A powered leg brace has a cable that crosses each joint and enters a housing through its side. This piece is one half of the grip that holds it there; the other half is its mirror image, and either may lie on top.

- Cable: 7.2 mm over its braid, with its axis in the plane where the halves meet.
- Datum: the midpoint between two M3 screws, 20 mm apart along the housing's edge, which clamp both halves down. The cable passes over this point at 40° to the screw line, heading outward.
- Housing: its outer face lies 10 mm outside the screw line at the datum, and slopes out by 1.3 mm over the opening's length. Its opening runs from 0 to 23 mm along from the datum and is 19 mm high for both halves. The grip should fill it.
- The cable flexes outside at every step and must not kink at the exit.
- A tug must not reach the plugs inside.
- Dry, indoors; 200 a year.

The cable's slanted path and flared exit would take many fine passes on a mill. Sintered PA12 gives them directly, without a mould.

The half is 9 mm thick. Its bore is 6.6 mm for a 7.2 mm cable, so tightening the screws squeezes the braid by 0.6 mm. Toward the outside the bore opens as a trumpet of 26 mm radius, so that the cable rolls onto a curve instead of bending over an edge. If it started 8 mm along the bore from the datum, in a nose that ended at the housing's face, it would do so only for small bends: a cable that bends away from the face would meet the nose's sharp rim after 7°, and one that bends toward the face would meet the edge of the housing's opening after 11°. So the trumpet starts at 14 mm and the nose stands 12 mm out from the face, which gives 29° and 23°. The nose's outer corner at the far end has a round of 6 mm, which leaves 1.4 mm of wall over the trumpet; a round of 1 mm would leave 0.1 mm. A cable drawn flat along the housing would turn by 37° and still bend over the rim, so a trial on the moving joint must show that the loop outside is slack enough to keep it within 23°.

The nose is 21 mm wide and fills the opening. At the far end, where the face slopes out, it stands only 10.8 mm proud. Two such halves stand 18 mm high, which leaves 1 mm above them and at each side of the nose for printing scatter.

The screws straddle the cable closely. At 40° the bore's axis passes 6.4 mm from each screw, which leaves 1.4 mm of wall after both radii. That is thin, but the clamped halves keep it in compression. At the inside corner where the nose starts, the bore would break through a sharp corner by 0.1 mm. That corner has a 3 mm round, which leaves 1.1 mm.

CAD program (CadQuery, mm):

```python
"""Trunk clamp. A half and its mirrored mate are screwed solid round the cable; their noses close the housing's opening.

The origin lies on the housing's outer face, 10 mm outside the datum (0, -10). The halves meet at z = 0, and this one lies below.
"""

import math
import cadquery as cq

CLEAR = {2.5: 2.9, 3: 3.4, 4: 4.5, 5: 5.5, 6: 6.6, 8: 9}
CLAMP_SCREW = (10, -10)
CLAMP_H = 18
CLAMP_NOSE = (1, 22)
CLAMP_REACH = 12  # the nose stands out from the housing, to give the trumpet its length
CLAMP_SLANT, CLAMP_MOUTH_R = 50, 26  # it points toward the joint that it has crossed, through a trumpet that limits the bend
CLAMP_BORES = (6.6, 3.3)


def polar(radius, degrees):
    return cq.Vector(radius * math.cos(math.radians(degrees)), radius * math.sin(math.radians(degrees)))


CLAMP_HOLES = [(k * CLAMP_SCREW[0], CLAMP_SCREW[1]) for k in (-1, 1)]

left, (nose, right) = -CLAMP_SCREW[0] - 4.5, CLAMP_NOSE

# the trumpet's profile lies in the joint, with its local y along the cable
bore_r = CLAMP_BORES[0] / 2
mouth_centre = cq.Vector(bore_r + CLAMP_MOUTH_R, 14)
mouth_mid = mouth_centre + polar(CLAMP_MOUTH_R, 180 - 21)
mouth_end = mouth_centre + polar(CLAMP_MOUTH_R, 180 - 42)
trumpet = (
    cq.Workplane(cq.Plane(origin=(0, CLAMP_SCREW[1], 0), xDir=polar(1, -CLAMP_SLANT), normal=(0, 0, 1)))
    .moveTo(bore_r, 14)
    .threePointArc((mouth_mid.x, mouth_mid.y), (mouth_end.x, mouth_end.y))
    .lineTo(0, mouth_end.y)
    .lineTo(0, -25)
    .lineTo(bore_r, -25)
    .close()
    .revolve(360, (0, 0, 0), (0, 1, 0))
)

# the rounds at the nose's far corner and at its root keep a wall round the cable
corners = [(left, -15, 3), (right, -15, 3), (right, CLAMP_REACH, 6), (nose, CLAMP_REACH, 1), (nose, -5, 3), (left, -5, 3)]
clamp = cq.Workplane("XY").polyline([c[:2] for c in corners]).close().extrude(-CLAMP_H / 2)
for x, y, radius in corners:
    clamp = clamp.edges(cq.selectors.NearestToPointSelector((x, y, -CLAMP_H / 4))).fillet(radius)

screws = cq.Workplane("XY").pushPoints(CLAMP_HOLES).circle(CLEAR[3] / 2).extrude(-CLAMP_H)
clamp = clamp.cut(trumpet).cut(screws)

result = clamp
```
